In this shutter the release stores the energy for each picture in a spring-loaded lever, which is yours to design. Heights are from the lens board.

It turns on a 2 mm steel pin, free from 5.9 to 10.45 mm. The release pivots 22.3 mm away and carries a steel finger 12.5 mm long and 0.2 mm thick, at 9.6 to 9.8 mm. The finger pushes your lever round by about 20 degrees and must then slip off. On its way home it must pass your lever, which is back at rest by then; it can flex upwards.

A spring of 4.5 to 6 N pulls on a stud with a 1.2 mm tail, 5 mm from the pin and 89 degrees from the line to the release. It pulls nearly parallel to that line, towards the release, and throws the lever back against a fixed post. The post is 2.4 mm across and touches that line 8 mm from the pin, on the side away from the stud. A thin blade that works the shutter is fastened on your lever's front face, at 10 mm. We can't grind bores under 3 mm. 60,000 a year.

Every picture ends with a blow on the post and a scrape at the nose, so the lever must be hard. Its shape has three heights, which rules out a plain stamping. I mould it from 42CrMo4 powder, ream the bore and then harden it, since 2 mm is too small to grind here.

The nose is 11 mm long. With the finger's 12.5 mm over a distance of 22.3 mm, they overlap by 1.2 mm, which is what lets the finger slip off at the end of its push. By then the stud has turned 20 degrees, so the spring's 6 N acts at about 4.6 mm from the pin, which comes to 2.5 N at the nose.

The nose's tip is a lug from 8.75 to 10.2 mm with a steep back, which the finger pushes. Its other side slopes at 35 degrees and starts below the finger, so the returning finger rides up and over.

The hub is 4 mm across and goes down to 5.95 mm. With a 2.04 mm bore over 4 mm of length, the nose tilts by only about 0.1 mm. A 1.3 mm hole takes the spring's stud.

CAD program (CadQuery, mm):

```python
"""Drive lever. The origin is on the lens axis, with z = 0 at the lens board's face; the lever's pin is at DRIVE."""

from math import cos, radians, sin
import cadquery as cq


def polar(r, angle, at=(0, 0)):
    return (at[0] + r * cos(radians(angle)), at[1] + r * sin(radians(angle)))


PIN_D = 2
RELEASE = polar(22, 100)
FINGER_L = 12.5
FINGER_ANGLE = -36
FINGER_BITE = 1.2
NOSE_L = 11
DRIVE, NOSE_ANGLE = polar(FINGER_L + NOSE_L - FINGER_BITE, FINGER_ANGLE, RELEASE), FINGER_ANGLE + 180
DRIVE_Z = (9.2, 10)
HEEL_L, HEEL_ANGLE = 5, 55
HEEL = polar(HEEL_L, HEEL_ANGLE, DRIVE)
GEAR_Z = (5.95, 6.9)
ARBOR_BORE = PIN_D + 0.04


def ramped(points, at, down, z0, z1, low):
    """A lug with a steep back, whose top slopes at 35 degrees toward the direction down; at at, it is low high."""
    slope = cq.Plane(origin=(*at, low), normal=(*polar(sin(radians(35)), down), cos(radians(35))))
    above = cq.Workplane(slope).rect(20, 20).extrude(10)
    return cq.Workplane("XY", origin=(0, 0, z0)).polyline(points).close().extrude(z1 - z0).cut(above)


def on_nose(r, u):
    return polar(u, NOSE_ANGLE - 90, polar(r, NOSE_ANGLE, DRIVE))


bore = ARBOR_BORE

under, top = DRIVE_Z
tip = [on_nose(*q) for q in ((NOSE_L - 1.7, 0), (NOSE_L, 0), (NOSE_L - 0.15, 1.6), (NOSE_L - 1.7, 1.6))]
nose = [on_nose(*q) for q in ((0, -1.9), (6, 0), (NOSE_L - 1.7, 0), (NOSE_L - 1.7, 1.6), (0, 1.9))]

lever = cq.Workplane("XY", origin=(0, 0, under)).polyline(nose).close().extrude(top - under)
heel = (
    cq.Workplane("XY", origin=(*polar(HEEL_L / 2, HEEL_ANGLE, DRIVE), under))
    .slot2D(HEEL_L + 3.6, 3.6, HEEL_ANGLE)
    .extrude(top - under)
)
heel_hole = cq.Workplane("XY", origin=(*HEEL, under)).circle(1.3 / 2).extrude(top - under)

# the release's finger pushes its back, and returns over its ramp
lug = ramped(tip, on_nose(NOSE_L, 1.6), NOSE_ANGLE - 90, under - 0.45, top + 0.2, under + 0.05)

# The long bearing of the lever, on its steel pin, narrows downward.
hub = cq.Workplane("YX", origin=(*DRIVE, top)).circle(4 / 2).extrude(top - GEAR_Z[0], taper=0.6)
hub_bore = cq.Workplane("XY", origin=(*DRIVE, GEAR_Z[0])).circle(bore / 2).extrude(top - GEAR_Z[0])

result = lever.union(heel).union(lug).cut(heel_hole).union(hub).cut(hub_bore)
```
